This left wall of a wafer cassette, 300 a year plus as many mirror images, carries one side of 25 steel film frames (1.2 mm thick, 276 mm across flats, 296 mm round, 250 mm bore), touching only steel, allowing 1 to 2.5 mm total side play and admitting frames 0.5 mm high or low. Measuring x outward from the cassette's mid-plane, y up from the table and z forward from the frame stop, frames rest at y = 24 and every 8 mm above; 16 x 8 mm bars, 16 along z and tapped M4, end at x = 136.5, centred at (y, z) = (10, 8), (10, 95), (229.5, 8) and (229.5, 147), with spare places at (10, 127) and (229.5, 115). A like cassette stands on top at y = 239.5, located sideways; the bar at z = 147 lifts with 135 N, and saw water and neutral detergent reach everything.

The section hardly changes from back to front, so I extrude it in 6063-T6. One profile serves both hands, and 600 lengths a year justify the die. The grooves and channels are then milled from one zero to keep the pitch even, and the plate is anodised against water and wear.

Groove floors at x = 138.9 give 1.8 mm of total play. The ribs reach in to x = 127.5, which stays 1.6 mm outside the bore of a frame pushed against this wall. Grooves are 6 mm wide and ribs 2 mm thick.

A round frame meets the rib tips first, so the 0.7 mm flare follows a 45 degree nose out to the tip.

Two 8.3 mm channels key the 8 mm bars against turning. Behind them 7.5 mm of wall takes countersunk M4 screws, with heads below the outer face.

On top, a 2.7 mm lip enters the 3 mm rebate of the next cassette, with 0.3 mm of play.

CAD program (CadQuery, mm):

```python
"""Left plate. Origin at the outer, lower, rear corner; the ribs point to +x."""

import math

import cadquery as cq

FRAME_FLATS, FRAME_PLAY = 276, 1.8  # frame slots for the film frame 200
WIDTH, HEIGHT, DEPTH = 288, 243, 277
PLATE_T = 16.5
WEB = (WIDTH - FRAME_FLATS - FRAME_PLAY) / 2
SLOTS, PITCH, FIRST_SHELF = 25, 8, 24
GROOVE_W, GROOVE_R = 6, 0.25
FLARE, RAMP, FLARE_L = 0.7, 0.2, 4
NOSE = 5.5  # 45 degree lead-in on the rib ends
LIP_T, LIP_H = 2.7, 3.5  # stacking lip
REBATE_W, REBATE_H = 3, 5.5  # takes the lip of the cassette below
CHANNEL_WEB = 7.5
CHANNEL_PLAY = 0.3  # takes drawn bar at its thickest, and the anodising
DECK = HEIGHT - LIP_H
BAR_W = 16
BAR_T = 8
CHANNEL_W = BAR_T + CHANNEL_PLAY
LOW_Y, HIGH_Y = 10, 229.5
REAR_Z, BOTTOM_Z, HANDLE_Z = BAR_W / 2, 95, 147
BAR_SEATS = [(LOW_Y, REAR_Z), (LOW_Y, BOTTOM_Z), (HIGH_Y, REAR_Z), (HIGH_Y, HANDLE_Z)]
SPARE_SEATS = [(LOW_Y, 127), (HIGH_Y, 115)]
CLEARANCE = 4.5
SINK_D = 9.6


def make_groove():
    """The room of one groove, with its shelf at y = 0 and its flared mouth."""
    x, y = WEB + PLATE_T / 2, GROOVE_W / 2
    section = cq.Sketch().rect(PLATE_T, GROOVE_W).vertices().fillet(GROOVE_R).reset()
    mouth = (
        cq.Sketch()
        .rect(PLATE_T + 2 * RAMP, GROOVE_W + 2 * FLARE)
        .vertices()
        .fillet(GROOVE_R)
        .reset()
    )
    room = cq.Workplane(origin=(x, y, 0)).placeSketch(section).extrude(DEPTH - FLARE_L)
    flare = (
        cq.Workplane(origin=(x, y, DEPTH - FLARE_L))
        .placeSketch(section, mouth.moved(cq.Location((0, 0, FLARE_L))))
        .loft(ruled=True)
    )
    # the same flare along the nose, where a round frame meets the ribs first
    step = FLARE_L / math.sqrt(2)
    nose_plane = cq.Plane(
        origin=(PLATE_T - NOSE, y, DEPTH - FLARE_L), xDir=(1, 0, -1), normal=(1, 0, 1)
    )
    nose_flare = (
        cq.Workplane(nose_plane)
        .center(NOSE, 0)
        .rect(2 * NOSE, GROOVE_W)
        .workplane(offset=step)
        .center(-step, 0)
        .rect(2 * NOSE, GROOVE_W + 2 * FLARE)
        .loft(ruled=True)
    )
    return room.union(flare).union(nose_flare)


groove = make_groove()
plate = (
    cq.Workplane()
    .polyline(
        [
            (REBATE_W, 0),
            (PLATE_T, 0),
            (PLATE_T, DECK),
            (LIP_T, DECK),
            (LIP_T, HEIGHT),
            (0, HEIGHT),
            (0, REBATE_H),
            (REBATE_W, REBATE_H),
        ]
    )
    .close()
    .extrude(DEPTH)
    .faces(">X")
    .edges(">Z")
    .chamfer(NOSE)
)

# channels that key the bar ends
channels = (
    cq.Workplane()
    .pushPoints([(CHANNEL_WEB, LOW_Y), (CHANNEL_WEB, HIGH_Y)])
    .box(PLATE_T, CHANNEL_W, DEPTH, centered=(False, True, False), combine=False)
)
plate = plate.cut(channels)

grooves = (
    cq.Workplane()
    .pushPoints([(0, FIRST_SHELF + i * PITCH) for i in range(SLOTS)])
    .eachpoint(lambda loc: groove.val().moved(loc))
)
plate = plate.cut(grooves)

# screw seats, alike in both plates
outer_face = cq.Plane(origin=(0, 0, 0), xDir=(0, 0, 1), normal=(-1, 0, 0))
result = (
    plate.copyWorkplane(cq.Workplane(outer_face))
    .pushPoints([(z, y) for y, z in BAR_SEATS + SPARE_SEATS])
    .cskHole(CLEARANCE, SINK_D, 90, CHANNEL_WEB)
)
```
